An eye shield hangs at the end of this arm, which swings on a grinder's wheel guard. Datum: pivot, on the guard's face; z away from the guard. Angles run anticlockwise as seen from the guard's other side, looking along z.

- Pivot: M6 bolt into a nut in the guard. Friction holds the arm where it is left.
- The guard, 1.6 mm sheet, has an arc slot round the pivot: radius 12, 7.6 wide, end centres at -56.8° and 8.8°. It must stop the arm with the shield's hinge at -26° and at 42°.
- A screw head stands 6 mm proud of the guard, 24 mm from the pivot at -11°; the arm sweeps over it, but must leave it free for a spanner when the hinge is at -26°.
- Shield hinge: 117.5 mm from the pivot. The shield's lug bears on the arm at z 8. Its bolt has a 5 mm square from z 7 to 18, which must not turn, then M5 thread to z 28.5 for a washer and knob that need 8 mm.

Someone may push the hinge end with 70 N against either stop. 30,000 a year.

Against a stop, 70 N at 117.5 mm becomes 8,225 / 12 = 685 N on whatever runs in the slot. A 7 mm peg moulded on the arm takes it at 18 MPa in shear, which PA6-GF30 bears well. The arm is therefore one injection moulding.

A round post, 8 mm high, stands on the guard at the pivot and lifts the arm 2 mm clear of the screw head. The arm bows 18.5 mm below the line from pivot to hinge, so that at -26° its edge passes 11 mm from the screw's middle; a straight arm would cover half the head. The arm itself is 12.5 mm wide and 12 mm thick. It thus reaches z 20, covers the end of the bolt's square and leaves 8.5 mm of thread for washer and knob.

A solid bar of that size would sink and warp, so its guard side is a channel with 2.3 mm walls, a 2.5 mm floor and three cross ribs. The peg's boss is cored too. The square hole narrows from 5.4 to about 5.15 mm, so the bolt enters easily and cannot turn.

CAD program (CadQuery, mm):

```python
"""Left shield arm."""

from math import atan, cos, degrees, radians, sin, tan
import cadquery as cq

GUARD_T = 1.6
ARM_L = 117.5
ARM_SAG = 18.5
ARM_W = 12.5
ARM_T = 12
ARM_OFF = 8
PEG_R = 12
PEG_ANGLE = -32
PEG_D = 7
SQUARE = 5
TIP_ANGLE = 2 * degrees(atan(2 * ARM_SAG / ARM_L))
ARM_R = ARM_L / 2 / sin(radians(TIP_ANGLE))
DRAFT = tan(radians(1))


def polar(r, angle, about=(0, 0)):
    return about[0] + r * cos(radians(angle)), about[1] + r * sin(radians(angle))


def turned(points, angle=360, start=0):
    return (
        cq.Workplane("XZ")
        .polyline(points)
        .close()
        .revolve(angle, (0, 0, 0), (0, 1, 0))
        .rotate((0, 0, 0), (0, 0, 1), start)
    )


def arm_arc(width, depth, start=0):
    """The arm's curve from start degrees past the post to the tip, narrowing by the draft."""
    r0 = width / 2
    r1 = r0 - depth * DRAFT
    top, bottom = -ARM_OFF, -ARM_OFF - depth
    section = [(ARM_R - r0, top), (ARM_R + r0, top), (ARM_R + r1, bottom), (ARM_R - r1, bottom)]
    return turned(section, 2 * TIP_ANGLE - start, start - 90 - TIP_ANGLE).translate((ARM_L / 2, ARM_R - ARM_SAG, 0))


def arm_body():
    r0 = ARM_W / 2
    r1 = r0 - ARM_T * DRAFT
    end = [(0, -ARM_OFF), (r0, -ARM_OFF), (r1, -ARM_OFF - ARM_T), (0, -ARM_OFF - ARM_T)]
    return (
        arm_arc(ARM_W, ARM_T)
        .union(turned(end, 180, 90 - TIP_ANGLE))
        .union(turned(end, 180, TIP_ANGLE - 90).translate((ARM_L, 0, 0)))
    )


def arm_pocket():
    """The channel in the arm's back, between its bosses, with cross ribs."""
    depth = ARM_T - 2.5
    top, bottom = -ARM_OFF, -ARM_OFF - depth
    grow = depth * DRAFT
    boss = turned([(0, top), (5.3, top), (5.3 + grow, bottom), (0, bottom)])
    rib = (
        cq.Workplane("XZ")
        .polyline([(-0.7, top), (0.7, top), (0.7 + grow, bottom), (-0.7 - grow, bottom)])
        .close()
        .extrude(30, both=True)
    )
    pocket = (
        arm_arc(ARM_W - 4.6, depth, degrees(PEG_R / ARM_R))
        .cut(boss.translate((*polar(PEG_R, PEG_ANGLE), 0)))
        .cut(boss.translate((ARM_L, 0, 0)))
    )
    for x in (-25, 0, 25):
        pocket = pocket.cut(rib.translate((ARM_L / 2 + x, 0, 0)))
    return pocket


def make_left_arm():
    """Its post stands on the guard at z = 0; the peg beside it, on a cored boss, runs in the guard's arc.

    Here z points into the guard, so the brief's z 8 is z = -8; x runs from the pivot to the hinge."""
    post = turned([(0, -ARM_OFF), (ARM_W / 2 - 0.1, -ARM_OFF), (ARM_W / 2 - 0.3, 0), (0, 0)])
    web = (
        cq.Workplane(origin=(*polar(PEG_R / 2, PEG_ANGLE), -ARM_OFF))
        .transformed(rotate=(0, 0, PEG_ANGLE))
        .rect(PEG_R, 5.5)
        .extrude(ARM_OFF - 0.5, taper=1)
    )
    peg_at = (*polar(PEG_R, PEG_ANGLE), 0)
    peg = turned([(0, -ARM_OFF), (4.8, -ARM_OFF), (4.5, -0.5), (PEG_D / 2, -0.5), (PEG_D / 2, GUARD_T + 0.5), (0, GUARD_T + 0.5)])
    bore = turned([(0, -ARM_OFF - ARM_T), (3.2, -ARM_OFF - ARM_T), (3.6, 0), (0, 0)])
    square = (
        cq.Workplane(cq.Plane((ARM_L, 0, -ARM_OFF), (*polar(1, TIP_ANGLE), 0), (0, 0, -1)))
        .rect(SQUARE + 0.4, SQUARE + 0.4)
        .extrude(ARM_T, taper=0.6)
    )
    return (
        arm_body()
        .cut(arm_pocket())
        .union(post)
        .union(web)
        .union(peg.translate(peg_at))
        .cut(peg_core().translate(peg_at))
        .cut(bore)
        .cut(square)
    )


def peg_core():
    """Cores the peg's boss, and the arm between it and the post."""
    face = -ARM_OFF - ARM_T
    neck = turned([(0, face), (2.9, face), (2.6, -ARM_OFF - 1), (0, -ARM_OFF - 1)])
    core = turned([(0, face), (3.4, face), (2.7, -3), (0, -3)])
    return core.union(neck.translate((*polar(-3.2, PEG_ANGLE), 0)))


result = make_left_arm()
```
